At the end of each drone arm is a box with a motor above and one below. Design the plate that carries a motor and forms the box's lid.

Datum: rotor axis and arm axis; x outward, z toward the motor. The motor's foot sits at z = 18, with four M3 threads, 6.5 mm deep, on a 25 mm circle, two of them on the x axis. Its three 2.2 mm leads leave at x = −20, side by side across the arm.

M2.5 screws enter the plate's edges at z = 15.5: from the arm clamp at x = −32, y = ±12.5; from the lamp cover at x = 27, y = ±14; from the side walls at y = ±17, x = −18.5 and 13.5. Speed controllers inside reach up to z = 12.

The motor may pull with 200 N. Rain falls on the plate. 320 a year.

All four edges take screws, so the plate must be thick enough for M2.5 threads. At 5 mm, from z = 13 to 18, they have 1.25 mm of metal either side, and the controllers keep 1 mm of clearance. It is milled from 6061-T6, mostly from the inner side; the edges are then tapped in a jig.

The motor screws sit in 6 mm counterbores, 2.5 mm deep. Their heads stay below the surface, and an M3 × 8 button head screw (a cap screw's head is too high) reaches 5.5 mm into the motor's 6.5 mm threads. Each carries 50 N.

The arm clamp holds the box by this plate and its twin, 31 mm apart. Both motors lift the same way, so 2 × 200 N × 32 mm / 31 mm is 413 N, or about 206 N for each of the two M2.5 screws. Even soft stainless ones (210 MPa on 3.39 mm²) yield only at about 700 N.

Two pockets, 3.5 mm deep, save mass. They are blind, so no rain enters there. Apart from the motor's screw holes, the only opening is a 12 × 6 mm slot for the leads, which a grommet can close.

The part in FreeCAD (millimetres):

```python
"""Motor plate."""

import math
import FreeCAD as App
import Part
from FreeCAD import Vector

M3_CLEAR = 3.4
PITCH = {2.5: 0.45, 3: 0.5, 4: 0.7}
POD_IN, POD_OUT, POD_W, POD_H = -32, 27, 34, 36
MOUNT_T, MOUNT_SINK, MOUNT_SINK_D = 5, 2.5, 6
MOUNT_Z = (POD_H - MOUNT_T) / 2
MOUNT_POCKET_D, MOUNT_POCKET, MOUNT_POCKET_X, MOUNT_POCKET_DEEP = 14, (6, 16), 21, 3.5  # blind, so that no rain runs into the pod
LEAD_X = -20
LEAD_SLOT = (12, 6)
MOUNT_TAP, FLANGE_TAP = 6, 7
POD_FLANGE_BOLT = 12.5
RIB_W = 3
RIB_PITCH = 8
SINK_SCREWS = tuple(POD_IN + (RIB_W + RIB_PITCH) / 2 + k * RIB_PITCH for k in (1, 5))
LAMP_SCREW = 14
MOTOR_BOLTS = 25


def sin(a):
    return math.sin(math.radians(a))


def cos(a):
    return math.cos(math.radians(a))


MOTOR_XY = [(MOTOR_BOLTS / 2 * cos(a), MOTOR_BOLTS / 2 * sin(a)) for a in range(0, 360, 90)]
MOUNT_TAPS = ([((POD_IN, s * POD_FLANGE_BOLT, MOUNT_Z), (1, 0, 0), 2.5, FLANGE_TAP) for s in (-1, 1)]
              + [((POD_OUT, s * LAMP_SCREW, MOUNT_Z), (-1, 0, 0), 2.5, MOUNT_TAP) for s in (-1, 1)]
              + [((x, s * POD_W / 2, MOUNT_Z), (0, -s, 0), 2.5, MOUNT_TAP) for x in SINK_SCREWS for s in (-1, 1)])


def bore(shape, at, along, d, length):
    return shape.cut(Part.makeCylinder(d / 2, length, Vector(*at), Vector(*along)))


def tapped(shape, at, along, d, depth):
    """A blind thread, with its tap hole three pitches deeper."""
    shape = bore(shape, at, along, d, depth)
    return bore(shape, at, along, d - PITCH[d], depth + 3 * PITCH[d])


def slot(x, z, length, width, height):
    """A round-ended bar, long in y, standing on z."""
    r = width / 2
    h = (length - width) / 2
    a, b = Vector(x + r, -h, z), Vector(x + r, h, z)
    c, d = Vector(x - r, h, z), Vector(x - r, -h, z)
    wire = Part.Wire([
        Part.LineSegment(a, b).toShape(),
        Part.Arc(b, Vector(x, h + r, z), c).toShape(),
        Part.LineSegment(c, d).toShape(),
        Part.Arc(d, Vector(x, -h - r, z), a).toShape(),
    ])
    return Part.Face(wire).extrude(Vector(0, 0, height))


low = POD_H / 2 - MOUNT_T
piece = Part.makeBox(POD_OUT - POD_IN, POD_W, MOUNT_T, Vector(POD_IN, -POD_W / 2, low))
for x, y in MOTOR_XY:
    piece = bore(piece, (x, y, low), (0, 0, 1), M3_CLEAR, MOUNT_T)
piece = piece.cut(slot(LEAD_X, low, LEAD_SLOT[0], LEAD_SLOT[1], MOUNT_T))

piece = bore(piece, (0, 0, low), (0, 0, 1), MOUNT_POCKET_D, MOUNT_POCKET_DEEP)
piece = piece.cut(slot(MOUNT_POCKET_X, low, MOUNT_POCKET[1], MOUNT_POCKET[0], MOUNT_POCKET_DEEP))

for x, y in MOTOR_XY:
    piece = bore(piece, (x, y, low), (0, 0, 1), MOUNT_SINK_D, MOUNT_SINK)
for hole in MOUNT_TAPS:
    piece = tapped(piece, *hole)

result = piece
Part.show(result)
```
